The right-hand floor of a demining machine's engine bay, above the track. It closes the hull from below and carries the equipment. 4 a year.

Datum: rear inner corner; x forward, y outward.

- Welded in: rear wall at x 0, sloping front plate (46.5° to level) at x 3,372 at the top face, side wall at y 530. A 20 mm hull wall stands under y 0 to 20.
- Engine mounts, M16 studs 20 long: x 610 and 1,495, y 60. Each bears on 100 mm diameter with up to 4.5 kN at rest; allow three times that for knocks.
- M12: cooler x 80, 200, y 110; tank x 1,090, 1,830, y 160 and 370; battery strap x 1,942, 2,398, y 300; valve block x 2,630, 2,970, y 280; earth leads x 1,040, 2,020, y 50.
- M8: isolator x 2,470, y 205 and 415.
- A 27 mm drain plug comes out downward at x 1,360, y 265.
- Mud and stones below. Bolts are reached from above only.

Bolts can be reached only from above, so the deck itself must hold the threads. That and the engine decide the thickness.

I take 20 mm S355. An M16 stud gets 20 mm of thread, 1.25 diameters. An engine mount stands 40 mm outside the wall below: 13.5 kN × 40 mm = 540 N·m. Over a strip as wide as the mount, 100 × 20²/6 = 6,667 mm³, that is 81 MPa.

One flat plate, 3,372 × 530 mm, is cut by laser. An M8 thread needs a 6.8 mm hole, a third of the thickness, and a laser does not cut that cleanly enough to tap. So the laser only marks the centres of the threaded holes, which are then drilled 14, 10.2 and 6.8 mm and tapped: two M16, twelve M12 and two M8. Marking them in the same run keeps the equipment in place without measuring out by hand, and the plate needs no brackets or nuts. A 45 mm hole lets the drain plug and a hand-held key through.

The inner edge rests on the hull wall, so the weight goes straight down into it. The outline is broken by 0.4 mm, for hands and for paint.

The model, in CadQuery:

```python
"""Right deck. X points forward from the sprocket's axis, Y left from the machine's middle, Z up from the plate's underside.

The brief's datum corner lies at X -920, Y -460, and its y runs outward, toward -Y.
"""

from math import radians, sin, tan
import cadquery as cq


def grid(xs, ys):
    return [(x, y) for x in xs for y in ys]


def both(value):
    return -value, value


SIDES = (-1, 1)  # right, left
ARMOUR = 10
CHASSIS = 20
EDGE_BREAK = 0.4  # cut edges that a hand meets are dressed so far with a grinder before painting
REAR = -930
FRONT = 2110
SILL = 910
CHIN = 1320
HULL_HALF = 1000
TUB_HALF = 480
GLACIS = 46.5
HULL_IN = HULL_HALF - ARMOUR
TUB_IN = TUB_HALF - CHASSIS
DECK = SILL + CHASSIS


def on_glacis(z, depth=0):
    return FRONT + (CHIN - z) / tan(radians(GLACIS)) - depth / sin(radians(GLACIS)), z


FLYWHEEL = (640, 1000)
ENGINE_FEET = grid((-950, -65), both(520))
COOLER_X = -780
COOLER_BOLTS = grid(both(60), both(570))
TANK_AT = (540, 780)
TANK_FEET = (620, 830)
TANK_BOLTS = [(x, 0) for x in both(370)]
TANK_DRAIN = (-55, 100)
BATTERY_AT = (1250, -760)
STRAP_BOLTS = both(228)
ISOLATOR_AT = (1550, -770)
ISOLATOR_BOLTS = [(0, y) for y in both(105)]
EARTHS = [((1100, -510), 0), ((120, -510), 90)]
VALVE_AT = (1880, -740)
FILTER_AT = (1880, 740)
FOOT_BOLTS = [(x, 0) for x in both(170)]
BRAKE_AT = (2130, 740)
BRAKE_BOLTS = [(0, y) for y in both(55)]
CLEANER_AT = (-590, 740)
CLEANER_BOLTS = [(x, 0) for x in both(285)]
BOX_AT = (1250, 760)
BOX_FEET = grid(both(218), both(120))


def about(p, points):
    """A hole pattern, moved to p."""
    return [(p[0] + x, p[1] + y) for x, y in points]


DRAINS = [(TANK_AT[0] + s * TANK_DRAIN[1], s * (TANK_AT[1] + TANK_DRAIN[0])) for s in SIDES]
DECK_HOLES = {  # tapped holes by size, and the ways to the tanks' drain plugs
    45: DRAINS,
    16: [(FLYWHEEL[0] + x, y) for x, y in ENGINE_FEET],
    12: about((COOLER_X, 0), COOLER_BOLTS) + [p for s in SIDES for y in TANK_FEET for p in about((TANK_AT[0], s * y), TANK_BOLTS)]
    + about(VALVE_AT, FOOT_BOLTS) + about(FILTER_AT, FOOT_BOLTS) + [(BATTERY_AT[0] + x, BATTERY_AT[1]) for x in STRAP_BOLTS] + [p for p, _ in EARTHS],
    10: about(CLEANER_AT, CLEANER_BOLTS),
    8: about(BOX_AT, BOX_FEET) + about(ISOLATOR_AT, ISOLATOR_BOLTS) + about(BRAKE_AT, BRAKE_BOLTS),
}
s = -1

x0, x1 = REAR + ARMOUR, on_glacis(DECK, CHASSIS)[0]
y0, y1 = sorted((s * TUB_IN, s * HULL_IN))

part = (
    cq.Workplane("XY", origin=(x0, y0, 0))
    .box(x1 - x0, y1 - y0, CHASSIS, centered=False)
    .faces("|Z")
    .edges()
    .chamfer(EDGE_BREAK)
)
for d, points in DECK_HOLES.items():
    if here := [p for p in points if p[1] * s > 0]:
        part = part.cut(cq.Workplane("XY").pushPoints(here).circle(d / 2).extrude(CHASSIS))

result = part
```
